This is the fixed half of a concealed hinge that also stops a steel door at 121°; 1,000 are needed a year, for damp places. Measured from the pin's axis at mid-height, it sits on a flange 11 mm behind, on two M4 screws that reach 3.8 mm into it, 7.9 mm inboard and 19 mm above and below, between a wall 12.7 mm inboard and a lip whose rear face is 3.8 mm in front. A 3.9 mm pin, held in one eye by its 4.08 mm knurl, joins it to the door's knuckle, 25 mm long, whose nose must land 8.2 to 10.2 mm from the axis and bring 15 N m; the door's own 1.5 mm flange, when shut, stands 3.6 mm outboard with its edge 7 mm behind the axis, and swings round behind the pin.

The stop's lever is short: 15 N m / 9.2 mm = 1.6 kN on the ledge, and as much on the pin. The door's flange ends 0.2 mm behind the ledge's level and the box's lip is just in front, so the arms that join eyes and spine thin to 2.9 mm. I estimate 340 MPa there, still to be tested, and therefore take 42CrMo4.

Investment casting gives eyes, hollow and ledge in one piece. It is quenched and tempered to about 900 MPa tensile, where 42CrMo4 yields above 600 MPa; annealed, it yields near 400 MPa. Both eyes are then drilled and reamed to 4 mm in one jig so that the pin runs true, the screw holes are tapped, and zinc plating keeps off rust.

Two blocks on a spine, 52 mm long overall, leave 25.4 mm between them for the knuckle. Behind the pin they are hollowed to a radius of 9.5 mm, because the flange's corner sweeps 8.7 mm. The eyes are 6.4 mm across, which clears the shut door's flange by 0.4 mm.

CAD program (build123d, mm):

```python
"""Hinge leaf."""

import math
from functools import cache
from build123d import *

WIDTH = 600
DEPTH = 200
BODY_T, BODY_DEPTH = 1.2, 178
FLANGE = 21
DOOR_W = 596
DOOR_DEPTH = 18
DOOR_T = 1.5
DOOR_STOP = 121
HINGE_DEPTH = 189
HINGE_L = 52
HINGE_T = 1.5
HINGE_PIN, KNUCKLE_BORE, KNUCKLE_L = 4, 4.2, 25
HINGE_X = DOOR_W / 2 - DOOR_T - HINGE_T - KNUCKLE_BORE / 2
HINGE_SCREW_X, HINGE_SCREW_Z, HINGE_THREAD, HINGE_ROOM, HINGE_EYE = 285, 19, 7.5, 19, 6.4  # the door's flange clears the eye by 0.4 and the screws by 0.9
HINGE_ARM, STOP_NEAR, STOP_FAR = 3.6, 8.2, 10.2  # from the pin: the front of the leaf's arms, and where a knuckle's nose bears
PLAY = 0.2
SIDES = (1, -1)
CUT = Mode.SUBTRACT


def rect(w, l, at=(0, 0), r=0):
    with BuildSketch() as sketch:
        with Locations(at):
            RectangleRounded(w, l, r) if r else Rectangle(w, l)
    return sketch.sketch


def span(u0, u1, v0, v1):
    return rect(abs(u1 - u0), abs(v1 - v0), ((u0 + u1) / 2, (v0 + v1) / 2))


def disc(d, at=(0, 0)):
    with BuildSketch() as sketch:
        with Locations(at):
            Circle(d / 2)
    return sketch.sketch


def outline(points):
    points = list(points)
    if sum(a[0] * b[1] - b[0] * a[1] for a, b in zip(points, points[1:] + points[:1])) < 0:
        points.reverse()
    with BuildSketch() as sketch:
        Polygon(*points, align=None)
    return sketch.sketch


def polar(r, angle, about=(0, 0)):
    return Vector(about) + Vector(r, 0).rotate(Axis.Z, angle)


def merged(sketches, less=(), r=0):
    """Several sketches as one, with every corner that has room for it rounded to r."""
    with BuildSketch() as sketch:
        add(list(sketches))
        if less:
            add(list(less), mode=CUT)
        if r:
            ends = [(edge @ u, edge % u * (1 - 2 * u), edge.length) for edge in sketch.edges() if not edge.is_closed for u in (0, 1)]
            meets = [(v, *[(way, length) for at, way, length in ends if (at - v.center()).length < 1e-4][:2]) for v in sketch.vertices()]
            kinks = [(m[0], m[1][0].get_angle(m[2][0]), min(m[1][1], m[2][1])) for m in meets if len(m) == 3]
            fillet([v for v, angle, room in kinks if angle < 170 and 2.2 * r < room * math.tan(math.radians(angle / 2))], r)
    return sketch.sketch


def pad(sketches, start, end, plane=Plane.XY, draft=0, mode=Mode.ADD, blend=0):
    """Extrudes one sketch or several between two levels over a plane; draft narrows them toward the end, whose edges are rounded to `blend`."""
    solids = []
    for sketch in sketches if isinstance(sketches, list) else [sketches]:
        for face in sketch.faces():
            solid = Solid.extrude(face, (0, 0, abs(end - start)))
            if draft:
                solid = solid.draft(solid.faces() - solid.faces().filter_by(Plane.XY), Plane.XY, draft)
            if blend:
                solid = solid.fillet(blend, solid.edges().group_by(Axis.Z)[-1])
            solids.append(plane.offset(start).location * (solid if end > start else solid.mirror(Plane.XY)))
    add(solids, mode=mode)


def cut(sketches, start, end, plane=Plane.XY, draft=0, blend=0):
    pad(sketches, start, end, plane, draft, CUT, blend)


def flange_edge():
    """Inner corner of the door's flange at the stop, seen from the pin."""
    return Vector(KNUCKLE_BORE / 2 + HINGE_T, HINGE_DEPTH - DEPTH + DOOR_DEPTH).rotate(Axis.Z, DOOR_STOP)


def hinge_casting():
    """Two blocks on a spine fill the gutter. The door's flange swings round behind the pin, until the knuckle's nose meets the ledge between them."""
    seat, web, eye = HINGE_DEPTH - BODY_DEPTH, WIDTH / 2 - FLANGE + BODY_T + PLAY - HINGE_X, HINGE_EYE / 2
    edge, ledge = flange_edge().X - PLAY, flange_edge().Y - PLAY
    arm = outline([(0, -eye), tuple(polar(eye, DOOR_STOP))[:2], (edge + 1, ledge), (edge, ledge), (edge - 2, ledge + 3), (web + 2, -HINGE_ARM), (-eye, -HINGE_ARM)])
    back = merged([merged([span(web, eye, -HINGE_ARM, seat)], r=1.5)], [disc(HINGE_ROOM), span(1.5, eye, 0, seat)])
    swing = merged([disc(2 * STOP_FAR + 3 * PLAY)], [span(web, -STOP_NEAR, -seat, ledge)])
    with BuildPart() as casting:
        pad(merged([back, arm, disc(2 * eye)]), -HINGE_L / 2, HINGE_L / 2)
        cut(merged([swing, span(-eye - 1.5, eye, 0, seat)]), -KNUCKLE_L / 2, KNUCKLE_L / 2 + 2 * PLAY)
    return casting.part


@cache
def make_hinge_leaf():
    seat, screws = HINGE_DEPTH - BODY_DEPTH, [(HINGE_SCREW_X - HINGE_X, side * HINGE_SCREW_Z) for side in SIDES]
    with BuildPart() as leaf:
        add(hinge_casting())
        cut(disc(HINGE_PIN), -HINGE_L / 2, HINGE_L / 2)
        cut([disc(4, at) for at in screws], -seat, HINGE_THREAD - seat, Plane.XZ)
    return leaf.part


result = make_hinge_leaf()
```
